The front wheels of a delivery robot have a domed plastic cap, 166 mm across. A visible retainer has to hold each cap on, under the bolt at the end of the axle.

- Datum: the wheel's middle plane and axis.
- The bolt is a countersunk M6 to ISO 10642, and must not stand out.
- Behind the retainer, a collar 19 mm across ends at 21.5 mm and passes the bolt's clamping force to the hub.
- The cap is 28 mm high at its centre and 23.5 mm at its edge. It will be recessed to 21.5 mm to suit the retainer's outline.
- The cap stands on the wheel at 63 to 66 mm radius; stay within 60 mm.
- The cap must be held evenly and not turn on the retainer.
- Mud, rain and scuffs. 40 a year.

Three arms can press evenly on a cap that may not be quite flat, and lying in a recess of the same outline they also stop it turning. So the retainer is a three-spoked star, reaching 54 mm from the axis. The spokes flare to 18 mm at their tips, which spreads the pressure on the plastic close to the cap's foot.

To press, the arms need a recess that ends a little higher than the collar. With both at 21.5 mm the star only touches the cap, and a cap whose recess comes out a little low stays loose. The cap's designer is therefore asked to make the recess 0.3 mm shallower, so that it ends at 21.8 mm; tightening the bolt then springs the arms against the plastic.

The bolt sets the thickness. Its countersink is 13.6 mm wide and 3.5 mm deep, so a 5 mm plate leaves 1.5 mm of straight hole beneath. Rounded webs between the spokes keep the middle wider than the 19 mm collar, which therefore supports it all round.

The star is cut by laser from 5052 sheet, then drilled and countersunk. Tumbling takes off the sharp edges that a hand or shoe may meet, and anodising protects the surface. Each spoke also has a 20 × 3.6 mm slot.

The model, in CadQuery:

```python
"""Omni star. Z = 0 is its underside, 21.5 mm out from the wheel's middle plane; Z points outward."""

import math
import cadquery as cq

CLEAR = {3: 3.4, 4: 4.5, 5: 5.5, 6: 6.6}
STAR_T = 5
OMNI_STAR = (54, 9)
STAR_SINK = 13.6


def polar(radius, degrees):
    return radius * math.cos(math.radians(degrees)), radius * math.sin(math.radians(degrees))


def from_axis(edge):
    return math.hypot(edge.Center().x, edge.Center().y)


def star_outline(length, tip):
    """Three spokes that flare at their tips."""
    spoke = [(length - 16, 3.3), (length - 4, 4.4), (length, tip)]
    corners = []
    for a in (0, 120, 240):
        c, s = polar(1, a)
        for x, y in [(x, -y) for x, y in spoke] + spoke[::-1]:
            corners.append((x * c - y * s, x * s + y * c))
        corners.append(polar(7, a + 60))
    return corners


def star(length, tip):
    return (
        cq.Workplane("XY")
        .polyline(star_outline(length, tip))
        .close()
        .extrude(STAR_T)
        # the necks of the spokes, then the inner corners between them
        .edges("|Z")
        .filter(lambda e: 8 < from_axis(e) < length - 14)
        .fillet(30)
        .edges("|Z")
        .filter(lambda e: from_axis(e) < 8)
        .fillet(26)
        .faces(">Z")
        .workplane(origin=(0, 0, STAR_T))
        .polarArray(length - 15, 0, 360, 3)
        .slot2D(20, 3.6)
        .cutThruAll()
        .faces(">Z")
        .workplane(origin=(0, 0, STAR_T))
        .cskHole(CLEAR[6], STAR_SINK, 90)  # ISO 10642 M6
    )


result = star(*OMNI_STAR)
```
